Six of these go into each spraying drone, 6,000 a year. Each carries a folding outer arm whose rotor lifts up to 100 N, 700 mm from the body's centre, which is the datum here. The root sits between two plates 32 mm apart, and M4 screws come through both, 118 and 154 mm out and 23 mm to each side.

At the outer end a hinge fitting with a 30 mm bore slides on from 293 to 323 mm and is bonded there, with an M3 screw from below at 297.5. A bundle of wires and hose, 12 mm thick, runs through from end to end.

The body's cover drops over the arm from above. Its notch is 42.6 mm wide at the arm's axis and reaches 17.3 mm above it, and a rubber seal about 1.5 mm thick must fit round the arm there, from 168 to 174 mm out. It works outdoors in spray.

The shape changes from a box to a round tube and has to be hollow, and 6,000 a year pays for a die, so it is an A380 die casting. The root is 40 x 32 mm with walls that thicken outward from 1.8 to about 2.7 mm, and runs straight to 180 mm, past the seal. From there it flows into a 31 mm round.

Two cores, one from each end, meet inside at 280 mm, where about 22 mm stays open for the bundle. The sides have 1.5 degrees of draft from the mid-plane. The screw bosses stand outside the box, joined by a 2.4 mm web, so they don't block the bore.

The spigot crosses the parting line. It is cast oversize and turned to 29.8 mm, for a 0.1 mm glue line. At its shoulder 100 N x 407 mm = 41 N m acts on about 1,720 mm³, or 24 MPa. Even three times that at the M3 hole is under half the alloy's yield.

The model, in build123d:

```python
"""Inner arm."""

import math
from functools import cache
from build123d import *

HINGE_R = 344
ROOT_START, ROOT_END, FLARE_END = 108, 180, 280
ROOT_W, ROOT_H, ROOT_CORNER, ROOT_DRAFT = 40, 32, 4, 1.5
NECK_D, SPIGOT_D = 31, 29.8
SPIGOT_LEAD = 0.6
ROOT_WALL, ROOT_WEB_T, THROAT_D, SPIGOT_BORE = 1.8, 2.4, 22.6, 24
ROOT_BOLTS, ROOT_BOSS_D = [(x, y) for x in (118, 154) for y in (-23, 23)], 9
FORK_L = 51
SOCKET_DEPTH = 30
FORK_SCREW_X = -46.5
Z = Vector(0, 0, 1)
UP = (Align.CENTER, Align.CENTER, Align.MIN)
COARSE = {3: 0.5, 4: 0.7, 5: 0.8}


def cos(degrees):
    return math.cos(math.radians(degrees))


def tan(degrees):
    return math.tan(math.radians(degrees))


def outline(points, plane=Plane.XY, radius=0, grow=0):
    """A closed sketch through points, moved outward by grow, its corners rounded."""
    with BuildSketch(plane) as sketch:
        Polygon(*points, align=None)
        if grow:
            offset(amount=grow, kind=Kind.INTERSECTION)
        if radius:
            fillet(sketch.vertices(), radius)
    return sketch.sketch


def both_sides(points):
    return [*points, *[(-x, y) for x, y in reversed(points)]]


def hole(at, along, d, depth, tap=False, sink=0):
    return {"at": Vector(at), "along": Vector(along), "d": d, "depth": depth, "tap": tap, "sink": sink}


def drill(*holes):
    """Cuts holes in the piece being built. The core hole of a thread runs two pitches deeper."""
    for h in holes:
        with Locations(Plane(h["at"], z_dir=h["along"])):
            Cylinder(h["d"] / 2, h["depth"], align=UP, mode=Mode.SUBTRACT)
            if h["tap"]:
                Cylinder((h["d"] - COARSE[h["d"]]) / 2, h["depth"] + 2 * COARSE[h["d"]], align=UP, mode=Mode.SUBTRACT)
            if h["sink"]:
                Cone(h["sink"] / 2, h["d"] / 2 - 0.5, (h["sink"] - h["d"]) / 2 + 0.5, align=UP, mode=Mode.SUBTRACT)


def root_section(x, width, height, corner):
    """A rounded box section across the arm, its sides drafted from the middle."""
    lean = height / 2 * tan(ROOT_DRAFT)
    with BuildSketch(Plane.YZ.offset(x)) as section:
        Polygon(*both_sides([(width / 2 - lean, -height / 2), (width / 2, 0), (width / 2 - lean, height / 2)]), align=None)
        fillet([v for v in section.vertices() if abs(v.Y) > 1], corner)
    return section.sketch


def flare(x0, x1, first, last, steps=6):
    """Sections that ease from one width, height and corner to another."""
    eased = [(k / steps, (1 - cos(180 * k / steps)) / 2) for k in range(steps + 1)]
    return [root_section(x0 + (x1 - x0) * t, *[a + (b - a) * e for a, b in zip(first, last)]) for t, e in eased]


SHOULDER_R = HINGE_R - FORK_L
SPIGOT_END = SHOULDER_R + SOCKET_DEPTH
INNER_ARM_HOLES = [*[hole((x, y, s * ROOT_H / 2), -s * Z, 4, 10, tap=True) for x, y in ROOT_BOLTS for s in (1, -1)],
                   hole((HINGE_R + FORK_SCREW_X, 0, -SPIGOT_D / 2), Z, 3, 4.5, tap=True)]


@cache
def inner_arm_cores():
    """The long core from the root and the short one from the spigot, which meet at the throat."""
    with BuildPart() as long_core:
        loft([root_section(ROOT_START, ROOT_W - 2 * ROOT_WALL, ROOT_H - 2 * ROOT_WALL, 6), root_section(ROOT_END + 10, 34.4, 26.6, 6),
              root_section(FLARE_END - 25, 26.6, 25.2, 10.8), root_section(FLARE_END, THROAT_D, THROAT_D, 10.6)], ruled=True)
    with BuildPart() as short_core:
        revolve(outline([(FLARE_END, 0), (FLARE_END, THROAT_D / 2 - 0.2), (SPIGOT_END, SPIGOT_BORE / 2), (SPIGOT_END, 0)]), Axis.X)
    return long_core.part, short_core.part


@cache
def inner_arm_form():
    root, neck = (ROOT_W, ROOT_H, ROOT_CORNER), (NECK_D, NECK_D, NECK_D / 2 - 0.4)
    with BuildPart() as form:
        extrude(root_section(ROOT_START, *root), ROOT_END - ROOT_START)
        loft(flare(ROOT_END, SHOULDER_R, root, neck))
        revolve(outline([(SHOULDER_R, 0), (SHOULDER_R, SPIGOT_D / 2), (SPIGOT_END - SPIGOT_LEAD, SPIGOT_D / 2),
                         (SPIGOT_END, SPIGOT_D / 2 - SPIGOT_LEAD), (SPIGOT_END, 0)]), Axis.X)
        for x, y in ROOT_BOLTS:
            with BuildSketch():
                with Locations((x, y - math.copysign(3, y))):
                    RectangleRounded(ROOT_BOSS_D, ROOT_BOSS_D + 6, 3)
            extrude(amount=ROOT_H / 2, both=True, taper=ROOT_DRAFT)
        (first, y), (last, _) = ROOT_BOLTS[1::2]
        with Locations(((first + last) / 2, 0)):  # a web joins the bosses
            Box(last - first, 2 * y + ROOT_BOSS_D + 1, ROOT_WEB_T)
    return form.part


with BuildPart() as arm:
    add(inner_arm_form())
    add(inner_arm_cores(), mode=Mode.SUBTRACT)
    drill(*INNER_ARM_HOLES)

result = arm.part
```
